- Ties together the two uprights of a hand truck, and stops a folding load support when it is swung up.
- Datum: the middle of the truck, and the uprights' mid-depth plane.
- Uprights: channels open toward each other. Web faces at ±148 mm; front flanges with their inner face 14.5 mm ahead of the plane.
- One 5 mm rivet an end, from the front, at ±140 mm.
- Stowed support: two upright 27 mm tubes with their axes in the plane at ±87 mm. Both must come to rest on this part.
- Load: a drum of 2,230 N, tipped 45°, may lean on two of these parts alone: 790 N in the middle of each.
- Used outdoors; 16,000 a year.

The ends belong at the front flanges and the middle behind the tubes, so the brace is a flat bar with a crank at each end. Cranking needs no special section: 6061 bar, 35 × 8 mm, is bent soft, brought to T6 and drilled.

The middle is set back 28 mm. Its front face then lies 13.5 mm behind the plane, exactly at the tubes' backs. The cranks run at 45° with a 20 mm radius, and the middle stays flat to about ±92 mm, beyond the lines where the tubes touch.

Thickness comes from the drum. Between rivets 280 mm apart, 790 N in the middle makes 55 N m. The bar's modulus is 35 × 8² / 6 = 373 mm³, so it sees 148 MPa against a yield of 240 MPa.

At 295 mm long, it stops 0.5 mm short of each web.

CAD program (FreeCAD, mm):

```python
"""Narrow brace. y = 0 is the middle of its ends' thickness, 10.5 mm ahead of the uprights' mid-depth plane; +y points backward."""

from math import cos, radians, sin, tan
import FreeCAD as App
import Part
from FreeCAD import Vector

EDGE_R = 0.5
FRAME_W = 312
RAIL_D = 35
WALL = 3
WEB_T = 4
GROOVE_D = 4
RAIL_X = FRAME_W / 2
WEB_X = RAIL_X - GROOVE_D - WEB_T
BRACE_H = 35
BRACE_EDGE = 1.5
BRACE_T = 8  # a drum of the rated weight, tipped 45 degrees, bends it to 150 MPa
CRANK_X, CRANK_ANGLE, CRANK_R = 128, 45, 20
RIVET_HOLE = 5.1
RIVET_X = 140
BRACE_L = 2 * (WEB_X - EDGE_R)
TUBE_D = 27
BRACE_SET = (RAIL_D + TUBE_D) / 2 - WALL  # the narrow braces are cranked back, so that the extension stows against them


def line(a, b):
    return Part.LineSegment(Vector(*a), Vector(*b)).toShape()


def arc(a, b, c):
    return Part.Arc(Vector(*a), Vector(*b), Vector(*c)).toShape()


top_x = CRANK_X - BRACE_SET / tan(radians(CRANK_ANGLE))
bend = CRANK_R * tan(radians(CRANK_ANGLE / 2))  # from a corner to the ends of its arc
dx, dy = bend * cos(radians(CRANK_ANGLE)), bend * sin(radians(CRANK_ANGLE))
# from a corner to the middle of its arc
mx = bend - CRANK_R * sin(radians(CRANK_ANGLE / 2))
my = CRANK_R * (1 - cos(radians(CRANK_ANGLE / 2)))

# half of the path, from the left end to the middle of the brace
p0 = (-BRACE_L / 2, 0, 0)
p1 = (-CRANK_X - bend, 0, 0)
p2 = (-CRANK_X + dx, dy, 0)
p3 = (-top_x - dx, BRACE_SET - dy, 0)
p4 = (-top_x + bend, BRACE_SET, 0)
# the other half
p5 = (top_x - bend, BRACE_SET, 0)
p6 = (top_x + dx, BRACE_SET - dy, 0)
p7 = (CRANK_X - dx, dy, 0)
p8 = (CRANK_X + bend, 0, 0)
p9 = (BRACE_L / 2, 0, 0)

path = Part.Wire([
    line(p0, p1),
    arc(p1, (-CRANK_X - mx, my, 0), p2),
    line(p2, p3),
    arc(p3, (-top_x + mx, BRACE_SET - my, 0), p4),
    line(p4, p5),
    arc(p5, (top_x - mx, BRACE_SET - my, 0), p6),
    line(p6, p7),
    arc(p7, (CRANK_X + mx, my, 0), p8),
    line(p8, p9),
])

# rectangle with rounded corners, across the left end of the path
x, y, z = -BRACE_L / 2, BRACE_T / 2, BRACE_H / 2
yi, zi = y - BRACE_EDGE, z - BRACE_EDGE  # centres of the corner arcs
ym, zm = yi + BRACE_EDGE * cos(radians(45)), zi + BRACE_EDGE * sin(radians(45))
section = Part.Wire([
    line((x, -yi, -z), (x, yi, -z)),
    arc((x, yi, -z), (x, ym, -zm), (x, y, -zi)),
    line((x, y, -zi), (x, y, zi)),
    arc((x, y, zi), (x, ym, zm), (x, yi, z)),
    line((x, yi, z), (x, -yi, z)),
    arc((x, -yi, z), (x, -ym, zm), (x, -y, zi)),
    line((x, -y, zi), (x, -y, -zi)),
    arc((x, -y, -zi), (x, -ym, -zm), (x, -yi, -z)),
])
brace = path.makePipeShell([section], True, False)

rivet_holes = [
    Part.makeCylinder(RIVET_HOLE / 2, 2 * BRACE_T, Vector(rivet_x, -BRACE_T, 0), Vector(0, 1, 0))
    for rivet_x in (-RIVET_X, RIVET_X)
]

result = brace.cut(rivet_holes).removeSplitter()
Part.show(result)
```
